- Holds a gripper's shank under an adapter plate. Datum: axis, at the underside; the plate lies at z = 37.
- Shank: stem 15.95 mm across, 36.5 mm long, with a neck 6.4 mm across and 3.4 mm high at z = 31.5, and a flat at z = 14.5, facing -45° from x. Its seat, 36 x 32 mm, is drawn up against the underside with 1.5 kN.
- The shank must be caught if that draw fails, fixed in angle, and pushed out again by force on the seat's corners at (±15.5, ±13.5).
- Plate: M4 threads at (15.5, 13.5) and (-15.5, -13.5), taking 7 mm of screw; 3 mm dowels at (±13, 0), 4 mm deep.
- The front carries a bracket of 1.2 mm sheet. Hoses may pass at the sides.
- Room: 50 x 50 mm. Indoors, wiped clean.
- 500 needed yearly.

A true 16 mm bore and work on every side point to milling from square bar. I use 6061-T6, tumbled and anodised.

The top flange is 9 mm thick, so an M4 x 16 leaves 7 mm for the plate. At the foot, 6 mm ears carry M5 threads for jack screws over the seat's corners. Flutes of 5 mm radius run between ear and flange on the same centres. They give room for the M4 heads, whose key comes up through the empty ear threads, and later for a key on the jack screws.

Two M3 keeper screws cross the bore 5 mm either side of its axis. They clear the 3.2 mm neck radius by 0.3 mm and catch the wider stem. An M5 lock screw in one flute meets the flat.

In front, a 1.25 mm slit behind a 1.7 mm tongue takes the sheet, with two M4 threads and one M3 to clamp it. Channels 14.5 mm wide leave the sides free for hoses.

The part in build123d (millimetres):

```python
"""Housing."""

from math import cos, hypot, radians, sin, tan
from build123d import *

PITCH = {3: 0.5, 4: 0.7, 5: 0.8, 6: 1.0, 8: 1.25, 10: 1.5}
TAP_DRILL = {3: 2.5, 4: 3.3, 5: 4.2, 6: 5.0, 8: 6.8, 10: 8.5}
CLEAR = {3: 3.4, 4: 4.5}
LEAD = 0.4  # lead-in chamfer of bores and spigots
EDGE = 0.3  # broken edges
DOWEL_D = 3
DOWEL_DEEP = 4.5
DOWELS = [(-13, 0), (13, 0)]
HOUSING_X, HOUSING_Y, HOUSING_H, HOUSING_CORNER = 44, 39, 37, 3.5
EAR_T, FLANGE_T = 6, 9
EAR = [(HOUSING_X / 2, 11.5), (20.5, 15), (17, 18.5), (13, HOUSING_Y / 2)]
POST_X, POST_Y, FLUTE_R = 15.5, 13.5, 5  # the flutes are centred on the jack screws
POSTS = [(POST_X, POST_Y), (-POST_X, POST_Y), (-POST_X, -POST_Y), (POST_X, -POST_Y)]
PLATE_SCREWS = POSTS[::2]
CHANNEL_W, CHANNEL_H, CHANNEL_R = 14.5, 23.5, 2.6  # round upright corners
CORE_D, SEAM_H, SEAM_DEEP = 36, 2, 0.4  # the round core that shows in the channels, and the step round its foot
PAD_W, PAD_T, PAD_LOW, PAD_TOP, PAD_SLOPE = 18, 3.5, 22.5, 35, 30
SLIT_W, SLIT_LOW, TONGUE_T = 1.25, 23.5, 1.7
PAD_HOLES = {4: [(-5.25, 31.5), (5.25, 31.5)], 3: [(0, 25.5)]}
PAD_THREAD_DEEP = 9.5
FRONT_THREAD_Z, RIGHT_THREAD_Z, SMALL_DEEP = 2.5, 26, 5
BORE_D = 16
KEEPER_Y = 5
KEEPER_Z = 31.5
KEEPER_RELIEF = 9  # the far ends are opened up for the tap
HEAD_BORE_D, HEAD_BORE_DEEP = 6, 3.2  # for an M3 cap head
LOCK_Z = 14.5
LOCK_ANGLE = -45
UP, DOWN = (0, 0, 1), (0, 0, -1)
LOCK_WAY = Vector(cos(radians(LOCK_ANGLE)), sin(radians(LOCK_ANGLE)), 0)


def drill_depth(size, thread):
    """Full-diameter depth of the tap drill under a blind thread."""
    return thread + 1.5 * PITCH[size] + 0.1


def point(d):
    """Length of a 140 degree drill point."""
    return d / 2 * tan(radians(20))


def turned(outline):
    """A solid of revolution about z from (radius, z) corners."""
    with BuildPart() as part:
        with BuildSketch(Plane.XZ):
            Polygon(*outline, align=None)
        revolve(axis=Axis.Z)
    return part.part


def hole(at, way, d, depth, lead=0.0, tip=0.0):
    """Cuts a hole from a point along a direction, with a lead-in chamfer and a drill point."""
    mouth = [(d / 2 + lead, 0), (d / 2, lead)] if lead else [(d / 2, 0)]
    add(Plane(at, z_dir=way) * turned([(0, 0), *mouth, (d / 2, depth), (0, depth + tip)]), mode=Mode.SUBTRACT)


def blind_thread(at, way, size, depth, lead=0.0):
    """Cuts a blind thread with the tap drill's hole under it."""
    hole(at, way, size, depth, lead)
    hole(at, way, TAP_DRILL[size], drill_depth(size, depth), tip=point(TAP_DRILL[size]))


def channel_outline(core):
    """The right hose channel from below, round a core of that diameter; it runs on past the housing's side."""
    with BuildSketch() as channel:
        Rectangle(HOUSING_X, CHANNEL_W, align=(Align.MIN, Align.CENTER))
        Circle(core / 2, mode=Mode.SUBTRACT)
        fillet(channel.vertices().group_by(Axis.X)[0], CHANNEL_R)
    return channel.sketch


front, right = -HOUSING_Y / 2, HOUSING_X / 2
with BuildPart() as housing:
    with BuildSketch() as outline:
        Rectangle(HOUSING_X, HOUSING_Y)
        chamfer(outline.vertices(), HOUSING_CORNER)
    extrude(amount=HOUSING_H)
    with BuildSketch():  # faceted ears
        Polygon(*EAR[::-1], (right, -front), align=None)
        mirror(about=Plane.YZ)
        mirror(about=Plane.XZ)
    extrude(amount=EAR_T, dir=UP, mode=Mode.SUBTRACT)
    with BuildSketch(Plane.XY.offset(EAR_T)):  # corner flutes
        with GridLocations(2 * (POST_X + 2 * FLUTE_R), 2 * (POST_Y + 2 * FLUTE_R), 2, 2):
            RectangleRounded(6 * FLUTE_R, 6 * FLUTE_R, FLUTE_R)
    extrude(amount=HOUSING_H - FLANGE_T - EAR_T, mode=Mode.SUBTRACT)
    for core, height in ((CORE_D, CHANNEL_H), (CORE_D - 2 * SEAM_DEEP, SEAM_H)):  # hose channels
        with BuildSketch():
            add(channel_outline(core))
            mirror(about=Plane.YZ)
        extrude(amount=height, dir=UP, mode=Mode.SUBTRACT)
    with BuildSketch(Plane.YZ):  # pad with the tongue that clamps a sheet bracket
        face = front - PAD_T
        Polygon((front, PAD_LOW - PAD_T * tan(radians(PAD_SLOPE))), (front, PAD_TOP), (face, PAD_TOP), (face, PAD_LOW), align=None)
        with Locations((face + TONGUE_T, SLIT_LOW)):
            Rectangle(SLIT_W, PAD_TOP, align=Align.MIN, mode=Mode.SUBTRACT)
    extrude(amount=PAD_W / 2, both=True)
    for size, places in PAD_HOLES.items():
        for x, z in places:
            hole((x, face, z), (0, 1, 0), CLEAR[size], TONGUE_T, LEAD)
            blind_thread((x, face, z), (0, 1, 0), size, PAD_THREAD_DEEP)
    blind_thread((0, front, FRONT_THREAD_Z), (0, 1, 0), 3, SMALL_DEEP)
    blind_thread((right, 0, RIGHT_THREAD_Z), (-1, 0, 0), 3, SMALL_DEEP)
    hole((0, 0, 0), UP, BORE_D, HOUSING_H, 2 * LEAD)
    for y in (-KEEPER_Y, KEEPER_Y):
        hole((right, y, KEEPER_Z), (-1, 0, 0), HEAD_BORE_D, HEAD_BORE_DEEP)
        hole((right, y, KEEPER_Z), (-1, 0, 0), CLEAR[3], right)
        hole((-right, y, KEEPER_Z), (1, 0, 0), 3, right)
        hole((-right, y, KEEPER_Z), (1, 0, 0), CLEAR[3], KEEPER_RELIEF, tip=point(CLEAR[3]))
    hole(Vector(0, 0, LOCK_Z), LOCK_WAY, 5, hypot(POST_X, POST_Y))
    for x, y in POSTS:
        hole((x, y, 0), UP, 5, EAR_T)
    for x, y in PLATE_SCREWS:
        hole((x, y, HOUSING_H), DOWN, CLEAR[4], FLANGE_T)
    for x, y in DOWELS:
        hole((x, y, HOUSING_H), DOWN, DOWEL_D, DOWEL_DEEP + 0.5, EDGE, point(DOWEL_D))

result = housing.part
```
